Each razor blade of a robot mower swings freely on one screw under a spinning disc, and the owner changes blades at home with a simple key. Design that screw; with ten blades per machine we need 500,000 a year. Datum is the lower face of the threaded insert in the disc, M4 and 6 mm deep. The blade is 0.76 mm thick, weighs about 3.2 g and has a 5.8 mm hole. The guard's lower edge is 6.2 mm below the datum, and nothing should hang beneath it. The disc turns at 2,800 rpm, with the blade's centre of mass 64 mm from its axis. Expect stones, sap and wet grass.

The blade pulls outward with 0.0032 × 0.064 × 293² = 18 N, which is little for steel. What matters is that it keeps swinging after the screw has been tightened hard. So the screw has a shoulder, 5.5 mm across and 1.2 long, that seats on the insert. The blade keeps 0.44 mm of play along it and 0.3 mm in its hole, enough to stay free with some sap about.

The 9 mm head covers the hole well and is 2.6 mm high. It ends 3.8 mm below the datum, 2.4 mm inside the guard. Its edge is bevelled so that grass slides off. A 2.5 mm hexagon socket, 1.8 mm deep, takes the owner's key.

Below the shoulder come a 3.1 mm neck, which lets the shoulder seat flat, and the M4 thread; together they fill the 6 mm insert. At half a million a year the screw is cold headed with its socket from 23MnB4 wire, the thread is rolled, and it is zinc plated.

Friction alone won't hold the screw against the knocks of stones, and if it works loose the disc throws the blade. So the thread carries a nylon locking patch, which isn't drawn: about 3 mm long, put on after plating and clear of the first two turns. A patch wears with use, so new blades are sold with new screws.

The model, in CadQuery:

```python
"""Blade screw, drawn head up: z = 0 is the head's underside, and the insert's lower face, the datum, lies at z = -1.2."""

import math
import cadquery as cq


def hexagon(across_flats, z0, z1):
    return (
        cq.Workplane("XY", origin=(0, 0, z0))
        .polygon(6, 2 * across_flats / math.sqrt(3))
        .extrude(z1 - z0)
    )


BLADE_SOCKET = (2.5, 0.8)      # key, floor
BLADE_SCREW = [(0, -7.2), (1.6, -7.2), (2, -6.8), (2, -2.2), (1.55, -2.2), (1.55, -1.2), (2.75, -1.2), (2.75, 0), (4.5, 0), (4.5, 1.5), (3.6, 2.6), (0, 2.6)]


def make_blade_screw():
    return (
        cq.Workplane("XZ")
        .polyline(BLADE_SCREW)
        .close()
        .revolve(360, (0, 0, 0), (0, 1, 0))
        .cut(hexagon(*BLADE_SOCKET, 3))
    )


result = make_blade_screw()
```
